This conductor carries 38.7 A at 13.56 MHz from a flat strap inside an RF matching unit to an 8 mm pin on a plasma source, through an insulating sleeve; there are two in each unit, 600 a year. With heights from the base plate's outer face, the strap lies across its lower end at -30 mm with two 4.5 mm holes 13 mm apart, and the source pin enters from above and stops at 39 mm. A sprung contact band, 9 mm outside and 12 mm long, has to grip that pin over its whole length; the sleeve is 22.5 mm inside up to 43 mm, then 12.5 mm up to 55.5 mm, and a 4 mm plastic pin at -23.5 mm, square to the line of the strap's holes, holds the rod in it against a 50 N pull, in air at 15 to 40 °C.

At 13.56 MHz the current stays in a skin about 18 µm deep, so surface matters and a solid core adds nothing electrically. A 12 mm shank has 38 mm of perimeter. Over 85 mm of copper that is about 2 milliohm, or 38.7² × 0.0021 = 3 W. Silver plating, 10 µm thick, keeps the contact faces conductive.

The lower end widens to a 22 mm foot, 15 mm long. It gives the strap a broad seat, centres the rod in the sleeve and has room for two M4 threads. These pass the cross pin's hole with 2.5 mm of metal between. The pin is pressed in, and 50 N shears it at 50 / (2 × 12.6) = 2 MPa.

The socket is 8.2 mm wide and 18 mm deep, with a countersunk mouth. Its groove holds the band from 40.5 to 52.5 mm, so a source pin ending at 39 mm passes right through it and stops 2 mm above the bottom. Turning makes everything but the cross hole and the threads, which are drilled afterwards.

The model, in CadQuery:

```python
"""Output rod."""

import cadquery as cq

HEIGHT = 185
PLATE = 5
CEILING = HEIGHT - PLATE
M4_DEPTH = 12
EDGE = 0.3
SLEEVE_HEIGHT = 67
ROD_D, ROD_RECESS, ROD_BASE_D, ROD_BASE, ROD_BASE_CHAMFER, ROD_PITCH = 12, 12, 22, 15, 1.5, 13
ROD_PIN_D = 4
SOCKET_D, SOCKET_MOUTH, SOCKET_DEPTH, BAND_D, BAND, BAND_LIP = 8.2, 10.4, 18, 9, 12, 2.5  # for an 8 mm pin
BLOCK = (28, 12, 25)
STRAP_Z = CEILING - BLOCK[2]
ROD_TOP, ROD_FOOT = SLEEVE_HEIGHT - ROD_RECESS, STRAP_Z - HEIGHT
ROD_PIN_Z = ROD_FOOT + 6.5


def disc(diameter, bottom, top):
    return cq.Workplane("XY", origin=(0, 0, bottom)).circle(diameter / 2).extrude(top - bottom)


rod = (
    disc(ROD_BASE_D, ROD_FOOT, ROD_FOOT + ROD_BASE)
    .faces(">Z").edges().chamfer(ROD_BASE_CHAMFER)
    .union(disc(ROD_D, ROD_FOOT, ROD_TOP))
    .faces("<Z or >Z").edges().chamfer(EDGE)
    .faces(">Z").workplane(origin=(0, 0, ROD_TOP))
    .cskHole(SOCKET_D, SOCKET_MOUTH, 90, depth=SOCKET_DEPTH)
    .cut(disc(BAND_D, ROD_TOP - BAND_LIP - BAND, ROD_TOP - BAND_LIP))
)

screws = (
    cq.Workplane("XY", origin=(0, 0, ROD_FOOT))
    .polarArray(ROD_PITCH / 2, 90, 360, 2)
    .circle(4 / 2)
    .extrude(M4_DEPTH)
)
pin = cq.Workplane("YZ", origin=(0, 0, ROD_PIN_Z)).circle(ROD_PIN_D / 2).extrude(ROD_BASE_D, both=True)

result = rod.cut(screws).cut(pin)
```
